In a rubber hardness gauge, the bridge holds the rear pivots of three gear arbors. Positions (x right, y up) are in mm from the dial axis; levels count forward from the spindle's axis, which is vertical at x = 0.

- Two pillars, (-11, 1.2) and (11, 0): 4.5 mm shoulders at level 4.5, with 3.17 mm spigots 0.8 mm long, tapped M2 from behind.
- Jewels, 2 mm outside, 1 mm thick, within 0.04 mm: front faces at level 4.5 for (0, 0) and (0, 10.35), at level -2.5 for (-5.23, -8.93).
- A 6.5 mm round rack slides on the spindle's axis.
- The pinion at (-5.23, -8.93) is 5.04 mm across, from level -1.8 to 5.3.
- Other gears start at level 4.9.
- The lowest jewel takes up to 6.2 N, parallel to the spindle.
- Yearly need: 8,000.

One pinion works beside the rack, so its rear jewel lies 7 mm behind the other two. I crank a single sheet back past the rack instead of adding a second bracket. It is stamped and bent from C260 brass, which takes a bend radius equal to its thickness. The seats and the spigot holes are drilled and reamed in one clamping after bending, since bending would shift holes stamped before it, and a reamer follows the hole it finds.

The thickness is 1 mm. The rack's front is at level 3.25 and the bridge's front at 4.5, so 0.25 mm stays free between them. The cranked wall stops at x = -3.8, 0.55 mm beside the rack, and its rear bend passes the pinion by 0.6 mm.

That wall is 11.2 mm wide. At its root, 6.2 N gives 6.2 x 7 / (11.2 x 1² / 6) = 23 N/mm², which is low for brass.

One spigot hole is 3.2 mm and locates the bridge. The other is 3.3 mm and takes up errors in the pillars' spacing. The spigots end inside the sheet, so the screws clamp it.

The model, in CadQuery:

```python
"""Bridge. Lies under z = 0, which is level 4.5; its cock is cranked back past the spindle to carry the rack pinion."""

from math import acos, cos, degrees, radians, sin
import cadquery as cq

EDGE = 0.3
PRESS = 0.02
JEWEL_D = 2
JEWEL_SEAT = JEWEL_D - PRESS
MODULE = 0.3
SHIFT = 0.4  # the pinions are shifted out, the wheels in
RACK_PINION_TEETH, WHEEL_TEETH, CENTRE_TEETH = 14, 58, 11
RACK_D = 6.5
RACK_LINE, RACK_EASE = RACK_D / 2 - MODULE, 0.06  # the pinion stands off by RACK_EASE, and the hairspring takes up the play
MESH = MODULE * (WHEEL_TEETH + CENTRE_TEETH) / 2
RACK_PINION_R = MODULE * RACK_PINION_TEETH / 2
TRAIN_ANGLE = degrees(acos((RACK_LINE + RACK_EASE + SHIFT * MODULE + RACK_PINION_R) / MESH))
RACK_PINION_AT = (-MESH * cos(radians(TRAIN_ANGLE)), -MESH * sin(radians(TRAIN_ANGLE)))
CENTRE, TAKE_UP_AT = (0, 0), (0, MESH)
ARBORS = [CENTRE, TAKE_UP_AT, RACK_PINION_AT]
COCK_FACE = -2.5
BRIDGE_FACE = 4.5
BRIDGE_T = 1
BRIDGE_BEND_R = 1
PILLARS = [(-11, 1.2), (11, 0)]
PILOT_HOLES = (3.2, 3.3)
COCK_LEFT, COCK_RIGHT, COCK_ROOT, BRIDGE_EDGE = -15, -3.8, -3.6, -3
COCK_KNEE = COCK_ROOT - 2 * BRIDGE_BEND_R - BRIDGE_T
BRIDGE_OUTLINE = [(COCK_RIGHT, BRIDGE_EDGE, 0.5), (19.5, BRIDGE_EDGE, 3), (0, 15, 3.5), (COCK_LEFT, 2, 3.5)]
COCK_OUTLINE = [(COCK_LEFT, -11.6, 2.5), (-2.7, -11.6, 2.5), (-2.7, -8.3, 1.5), (COCK_RIGHT, -7.2, 1)]
BRIDGE_SEATS = [(at, JEWEL_SEAT) for at in ARBORS] + list(zip(PILLARS, PILOT_HOLES))


def outline(corners):
    """A face through corners (x, y) or (x, y, size of the rounding)."""
    points = [c[:2] for c in corners]
    face = cq.Sketch().polygon(points + points[:1])
    for x, y, size in (c for c in corners if len(c) == 3):
        face = face.reset().vertices(cq.selectors.NearestToPointSelector((x, y, 0))).fillet(size)
    return face.reset()


inner, outer, drop = BRIDGE_BEND_R, BRIDGE_BEND_R + BRIDGE_T, COCK_FACE - BRIDGE_FACE
plate = (
    cq.Workplane("XY")
    .placeSketch(outline([(COCK_RIGHT, COCK_ROOT), *BRIDGE_OUTLINE, (COCK_LEFT, COCK_ROOT)]))
    .extrude(-BRIDGE_T)
)
cock = (
    cq.Workplane("XY")
    .workplane(offset=drop)
    .placeSketch(outline([(COCK_LEFT, COCK_KNEE), *COCK_OUTLINE, (COCK_RIGHT, COCK_KNEE)]))
    .extrude(-BRIDGE_T)
)
crank = (
    cq.Workplane("YZ")
    .workplane(offset=COCK_LEFT)
    .placeSketch(outline([(BRIDGE_EDGE, 0), (COCK_ROOT - outer, 0, outer), (COCK_ROOT - outer, drop, inner), (COCK_KNEE - EDGE, drop),
                          (COCK_KNEE - EDGE, drop - BRIDGE_T), (COCK_ROOT - inner, drop - BRIDGE_T, outer),
                          (COCK_ROOT - inner, -BRIDGE_T, inner), (BRIDGE_EDGE, -BRIDGE_T)]))
    .extrude(COCK_RIGHT - COCK_LEFT)
)
bridge = plate.union(crank).union(cock)
for at, d in BRIDGE_SEATS:
    bridge = bridge.cut(cq.Workplane("XY").moveTo(*at).circle(d / 2).extrude(drop - BRIDGE_T))

result = bridge
```
